Server air at 35 C enters a network card here first, about 1.15 l/s of it, and has to carry off 19 W from an aluminium spreader 26 long and 42.6 wide while the spreader stays within 25 K of it. The spreader's underside is 10.3 above the circuit board and rises 0.3 in use; below, a 2 mm foam strip on the board side must then be squeezed to 1.7. Air flows along the 26 mm direction through a duct 43.4 wide, the joint to the spreader must conduct heat well, and 50,000 a year are wanted.

The air itself warms by about 19 / 1.3 = 15 K, so little is left for the step from metal to air, and I need a lot of surface. Extruded fins can't be this thin and close. I stamp them from 0.15 aluminium 1050-H14, interlock them into a stack, nickel it and solder it to the spreader.

The height follows from the foam: 10.6 less 1.7 is 8.9. At 1.1 pitch, 39 fins make a stack 41.95 wide, just inside the spreader. They form 38 channels of 0.95 x 8.6, with about 38 x 2 x (0.95 + 8.6) x 26 = 18,900 mm2 of wetted surface. I estimate 1.1 K/W, or 21 K, still to be tested.

Each fin but the last is flanged at top and bottom; the last is plain, as its flanges would make the stack 42.9 wide, more than the spreader. The upper flanges make the soldered face, the lower ones a flat floor for the foam, and both ends stay open to the air.

The part in CadQuery (millimetres):

```python
"""Port fin stack, drawn on its side: x runs along the air, y up from the underside (on the foam) to the soldered face, z across the duct. The origin is a lower corner of the stack, not the board."""

import cadquery as cq

PLUGGED_LIFT = 0.3
PORT_BASE_X = (142.5, 168.5)
PORT_BASE_Z = 10.3
CUSHION_GAP = 1.7
PORT_FIN_Z = CUSHION_GAP - PLUGGED_LIFT
FIN_T = 0.15
FIN_PITCH = 1.1
PORT_STACK = (PORT_BASE_X[1] - PORT_BASE_X[0], PORT_BASE_Z - PORT_FIN_Z, 39)


def stack_width(stack):
    return (stack[2] - 1) * FIN_PITCH + FIN_T


stack = PORT_STACK

length, height, fins = stack
width = stack_width(stack)

gaps = (
    cq.Workplane("YZ", origin=(0, height / 2, width / 2))
    .rarray(1, FIN_PITCH, 1, fins - 1)
    .rect(height - 2 * FIN_T, FIN_PITCH - FIN_T)
    .extrude(length)
)
plates = cq.Workplane("XY").box(length, height, width, centered=False).cut(gaps)

result = plates
```
